The inner end of each drone wing needs a rib that ties the skins to the two sleeves in which the joining tubes slide. It also holds half of an electrical plug.

Use y aft from the leading edge and z up from the chord line. The wing here is 254 mm long and about 38 mm thick at most, under skins of 1.0 mm with 0.18 mm of glue. The sleeves measure 21.4 mm at y 76.8, z 12.5, and 11.4 mm at y 183, z 9. The plug is 28 x 11.8 mm, centred at y 112, z 13. If only the front rotor of a boom pulls, its 32 N acts 399 mm ahead of the front sleeve and twists the wing. The sleeves, 106 mm apart, take that between them. Wings come in pairs: 600 ribs a year.

The thrust puts 32 x 399 / 106 = 120 N on the rear sleeve and 152 N on the front one. In 3 mm plywood the small sleeve then bears at 120 / (11.6 x 3) = 3.4 MPa, which is modest, and about 4 mm of wood remains above and below its hole.

The rib is laser-cut as one full section, from the leading edge to 14 mm short of the trailing edge, where the wing gets too thin to be worth filling. Its outline lies at least 1.18 mm under the outer surface, for skin and glue. Sleeve holes and the plug's window are 0.2 mm over size, also for glue.

Three more holes, of 17, 19 and 8 mm, lighten it at the nose and behind the plug. With square edges, the same piece fits either wing.

CAD program (CadQuery, mm):

```python
"""Root rib."""

import math
import cadquery as cq

BOND = 0.1
SKIN_BOND = 0.18
PLY = 3
TRAILING_EDGE = 0.7  # height of each skin there
HALF_SPAN, ROOT_X, ROOT_CHORD, TIP_NOSE, TIP_TAIL = 1150, 105, 254, 9, 164
WING_WALL = 1.0
RIB_SHAPES = {1: (0.27, 0.404, 0.27), -1: (0.10, 0.0, 0.04)}  # the glue line over a rib swells toward its crest
MAIN_JOINER, REAR_JOINER = (20, 76.8, 12.5), (10, 183, 9)  # diameter, y, z
SLEEVE_WALL, SLEEVE_PLAY = 0.6, 0.2
PLUG = (28, 11.8, 12)
PLUG_Y = 112
PLUG_Z = 13


def along_wing(root, tip):
    return lambda x: root + (tip - root) * (x - ROOT_X) / (HALF_SPAN - ROOT_X)


def height(nose, tail, y, side, inset=0.0):
    """How far that side lies from the chord plane at y, inset under the outer skin."""
    a, b, c = RIB_SHAPES[side]

    def outer(y):
        s = max((y - nose) / (tail - nose), 0)
        return (tail - nose) * math.sqrt(s) * (1 - s) * (a * (1 - s) ** 2 + 2 * b * s * (1 - s) + c * s * s) + TRAILING_EDGE * s

    return outer(y) - inset * math.hypot(1, (outer(y + 0.01) - outer(y)) / 0.01)


def flank(nose, tail, side, inset, y1):
    """Points along one side of the section, from the leading edge to y1."""
    y0 = nose + inset
    ys = [y0 + (y1 - y0) * (1 - math.cos(k * math.pi / 28)) for k in range(1, 15)]
    return [(y0, 0), *((y, side * height(nose, tail, y, side, inset)) for y in ys)]


def sleeve_d(joiner):
    return joiner[0] + SLEEVE_PLAY + 2 * SLEEVE_WALL


RIB_INSET = WING_WALL + SKIN_BOND
MAIN_HOLE = (*MAIN_JOINER[1:], sleeve_d(MAIN_JOINER) + 2 * BOND)
ROOT_RIB_X = ROOT_X + BOND + PLY / 2


def rib(x, y1, holes):
    """A plywood rib about its own middle plane. holes: y, z, diameter."""
    nose = along_wing(0, TIP_NOSE)(x + PLY / 2)
    tail = along_wing(ROOT_CHORD, TIP_TAIL)(x + PLY / 2)
    top, bottom = (flank(nose, tail, side, RIB_INSET, y1) for side in (1, -1))
    plate = (
        cq.Workplane("YZ")
        .spline(top, parameters=list(range(len(top))))
        .lineTo(*bottom[-1])
        .spline(bottom[::-1], parameters=list(range(len(bottom))))
        .close()
        .extrude(PLY / 2)
        .mirror("YZ", union=True)
    )
    for y, z, d in holes:
        plate = plate.cut(cq.Workplane("YZ", origin=(-PLY, y, z)).circle(d / 2).extrude(2 * PLY))
    plug = cq.Workplane("XY").box(2 * PLY, PLUG[0] + 2 * BOND, PLUG[1] + 2 * BOND)
    return plate.cut(plug.translate((0, PLUG_Y, PLUG_Z)))


rear_hole = (*REAR_JOINER[1:], sleeve_d(REAR_JOINER) + 2 * BOND)

result = rib(ROOT_RIB_X, ROOT_CHORD - 14, [MAIN_HOLE, rear_hole, (26, 8, 17), (149, 12, 19), (202, 6.8, 8)])
```
